- Job: the driven gear that tilts a camera inside a clear dome, where grease would fog the view.
- Datum: the tilt axis, with z = 0 at the gear's inner face, 31 from the dome's centre.
- Pinion: brass, 24 teeth, module 1, 20° pressure angle, its axis 36 away.
- Shaft: 5 mm, ending at z = 12, with a flat 0.5 deep from z = 5. An M3 × 6 set screw locks the gear there.
- A fixed block lies 1 mm behind the inner face.
- Room: a sphere of radius 50 about the dome's centre.
- Torque 0.4 N m, 0.6 at the stops; 60°/s, back and forth through half a turn.
- Dry air, 0 to 60 °C.
- 15 a year.

The centre distance and the pinion fix 48 teeth of module 1. What is left to choose is the material, the face and the hub.

Acetal runs dry on brass, so the dome stays clear of grease. At 0.6 N m the tooth force is 0.6/0.024 = 25 N. With a face of 5 mm and a form factor of 0.4, the root sees 25/(5 × 0.4) = 12.5 MPa, which acetal carries at this speed.

Acetal grows when warm: 40 K adds about 0.1 mm to the pitch radius. The teeth are therefore cut 0.1 thinner than nominal.

An M3 thread in plastic wants length. An 18 mm hub gives it 6.5 mm, a little more than the screw. The hub stands on the outer side, away from the block, and ends at z = 12. Its outer corner is then 44 mm from the dome's centre, and so are the tooth tips. The blank is turned and reamed, then hobbed.

CAD program (CadQuery, mm):

```python
"""Tilt gear."""

import math
import cadquery as cq

MODULE = 1
GEAR_TEETH = 48
GEAR_W = 5
BACKLASH = 0.1
GEAR_HUB = (18, 12)
TILT_SHAFT_D = 5
HUB_SCREW_Z = 8.5
GEAR_SET_HOLE = (3, 8)  # diameter, depth


def polar(radius, angle):
    return radius * math.cos(math.radians(angle)), radius * math.sin(math.radians(angle))


def gear_outline(teeth):
    """Involute teeth of 20 degrees, the first on +x."""
    pitch = MODULE * teeth / 2
    base, tip, root = pitch * math.cos(math.radians(20)), pitch + MODULE, pitch - 1.25 * MODULE

    def involute(r):
        angle = math.acos(min(base / r, 1))
        return math.tan(angle) - angle

    def flank(r, k, side):
        return polar(r, 360 * k / teeth + side * math.degrees((math.pi * MODULE / 2 - BACKLASH) / (2 * pitch) + involute(pitch) - involute(r)))

    outline = cq.Workplane("XY").moveTo(*flank(root, 0, -1))
    for k in range(teeth):
        if k:
            outline = outline.lineTo(*flank(root, k, -1))
        outline = (
            outline.threePointArc(flank(pitch, k, -1), flank(tip, k, -1))
            .lineTo(*flank(tip, k, 1))
            .threePointArc(flank(pitch, k, 1), flank(root, k, 1))
        )
    return outline.close()


bore = TILT_SHAFT_D + 0.03

hub = (
    cq.Workplane("XY")
    .circle(GEAR_HUB[0] / 2)
    .extrude(GEAR_HUB[1])
    .faces(">Z")
    .edges()
    .chamfer(0.5)
)

part = (
    gear_outline(GEAR_TEETH)
    .extrude(GEAR_W)
    .union(hub)
    .cut(cq.Workplane("XY").circle(bore / 2).extrude(GEAR_HUB[1]))
)

# both ends of the bore
part = (
    part.edges("%CIRCLE")
    .edges(cq.selectors.BoxSelector((-bore, -bore, -1), (bore, bore, GEAR_HUB[1] + 1), boundingbox=True))
    .chamfer(0.3)
)

# set screw, from the hub's side into the bore
set_hole = (
    cq.Workplane("YZ", origin=(GEAR_HUB[0] / 2, 0, HUB_SCREW_Z))
    .circle(GEAR_SET_HOLE[0] / 2)
    .extrude(-GEAR_SET_HOLE[1])
)

result = part.cut(set_hole)
```
